Holds a show rover's battery and control gear, 8 kg in all, low in the chassis. Two a year; dry, indoors.

Datum: middle of the upper face, x across the chassis.

- Rests on two frame tubes, 40 mm wide, centred at x ±430, with M4 threads at y ±160.
- Slides in along x, between struts 635 mm apart.
- Everything is screwed on from above. M4 threads for:
  - battery straps: x ±110, y 13.3 and 186.7
  - battery stops: x ±196.3, y 100
  - fuse: x ±44, y -18
  - contactors: x 236 and 304, y -80 and -160
  - safety relay: x -318 and -202, y -130
  - standby pack: x -328 and -192, y -30
  - radio receiver: x -373 and -267, y 110
  - resistor and relay: x 329 and 391, y -160 and -90
- M3 threads for the board: x 0 and ±84, y -182 and -54.

The tray bridges 820 mm between the tubes with 8 kg on it. A flat 2 mm sheet, 404 mm wide, has a second moment of only 270 mm⁴ and would hang like a cloth. Two lips folded up along the span, 28 mm high, raise that to about 30,000 mm⁴. With all 78 N in the middle it then sags 78 × 820³ / (48 × 70,000 × 30,000) = 0.4 mm.

I cut it by laser from 5052, which takes the folds at an inside radius of 2 mm. It is 888 mm long, so it lies on nearly the full width of both tubes, and its 404 mm passes easily between the struts.

Sheet this thin holds no useful thread. Twenty-two 5.4 mm and six 4.2 mm holes take clinch nuts, pressed in from below, so that every unit goes on from above. Four 4.5 mm holes fix the tray itself.

The part in build123d (millimetres):

```python
"""Electrics tray. z = 0 is its upper face."""

from types import SimpleNamespace
from build123d import *

CLEAR = {3: 3.4, 4: 4.5, 5: 5.5, 6: 6.6, 8: 9}
CLINCH_NUTS = {3: (4.2, 6.3, 1.5), 4: (5.4, 7.9, 2)}  # hole, body, height
TUBE = 40
FRAME_X = 450
RAIL_X = FRAME_X - TUBE / 2
TRAY_SCREWS_Y = (-160, 160)
SHEET = 1.5
TRAY = SimpleNamespace(x=444, y=200, t=2, lip=28)
BATTERY = SimpleNamespace(long=372, wide=140, high=70, at=(0, 100), straps=(-110, 110))
STRAP_FOOT = 22
MAIN_BOARD = SimpleNamespace(long=180, wide=140, holes=(84, 64), at=(0, -118), standoff=10)
CONTACTOR = SimpleNamespace(d=50, high=58, ears=34, places=((270, -80), (270, -160)))
FUSE = SimpleNamespace(long=70, wide=40, high=26, ears=44, at=(0, -18))
SAFETY_RELAY = SimpleNamespace(long=100, wide=75, high=45, ears=58, at=(-260, -130))
STANDBY_PACK = SimpleNamespace(long=120, wide=70, high=42, ears=68, at=(-260, -30))
RADIO_STOP = SimpleNamespace(long=90, wide=60, high=35, ears=53, at=(-320, 110))
PRECHARGE = SimpleNamespace(long=50, wide=16, high=16, ears=31, at=(360, -160))
PRECHARGE_RELAY = SimpleNamespace(long=50, wide=30, high=35, ears=31, at=(360, -90))
TRAY_UNITS = {"Precharge relay": PRECHARGE_RELAY, "Fuse holder": FUSE, "Safety relay": SAFETY_RELAY, "Standby pack": STANDBY_PACK, "Radio stop": RADIO_STOP, "Precharge resistor": PRECHARGE}
RUBBER_FOOT_D = 20  # diameter at the product
UP = (Align.CENTER, Align.CENTER, Align.MIN)


def rounds(points, d, low, high, mode=Mode.ADD, on=Plane.XY):
    """Cylinders from low to high over a plane."""
    with Locations(*[on.location * Pos(x, y, min(low, high)) for x, y in points]):
        Cylinder(d / 2, abs(high - low), align=UP, mode=mode)


def holes(points, d, low, high, on=Plane.XY):
    rounds(points, d, low, high, Mode.SUBTRACT, on)


TRAY_SCREWS = [(side * RAIL_X, y) for side in (-1, 1) for y in TRAY_SCREWS_Y]
STRAP_HALF = BATTERY.wide / 2 + 0.2
STRAP_SCREW = STRAP_HALF + SHEET + STRAP_FOOT - 7
STRAP_SCREWS = [(BATTERY.at[0] + x, BATTERY.at[1] + y) for x in BATTERY.straps for y in (-STRAP_SCREW, STRAP_SCREW)]
BOARD_HOLES = [(x * MAIN_BOARD.holes[0], y * MAIN_BOARD.holes[1]) for x in (-1, 0, 1) for y in (-1, 1)]
BOARD_SCREWS = [(MAIN_BOARD.at[0] + x, MAIN_BOARD.at[1] + y) for x, y in BOARD_HOLES]
BATTERY_STOPS = [(BATTERY.at[0] + way * ((BATTERY.long + RUBBER_FOOT_D) / 2 + 0.3), BATTERY.at[1]) for way in (-1, 1)]
UNIT_SCREWS = [(x + way * ears, y) for (x, y), ears in [*((unit.at, unit.ears) for unit in TRAY_UNITS.values()), *((at, CONTACTOR.ears) for at in CONTACTOR.places)] for way in (-1, 1)]


def folded(path, t, length):
    """Sheet folded along a centre line (y, z) with inside radii of one thickness, length long about x = 0."""
    with BuildPart() as sheet:
        with BuildSketch(Plane.YZ):
            with BuildLine():
                FilletPolyline(*path, radius=1.5 * t)
            trace(line_width=t)
        extrude(amount=length / 2, both=True)
    return sheet.part


t, edge = TRAY.t, TRAY.y + TRAY.t / 2
with BuildPart() as tray:
    add(folded([(-edge, TRAY.lip), (-edge, -t / 2), (edge, -t / 2), (edge, TRAY.lip)], t, 2 * TRAY.x))
    holes(TRAY_SCREWS, CLEAR[4], -t, 0)
    holes(STRAP_SCREWS + BATTERY_STOPS + UNIT_SCREWS, CLINCH_NUTS[4][0], -t, 0)
    holes(BOARD_SCREWS, CLINCH_NUTS[3][0], -t, 0)

result = tray.part
```
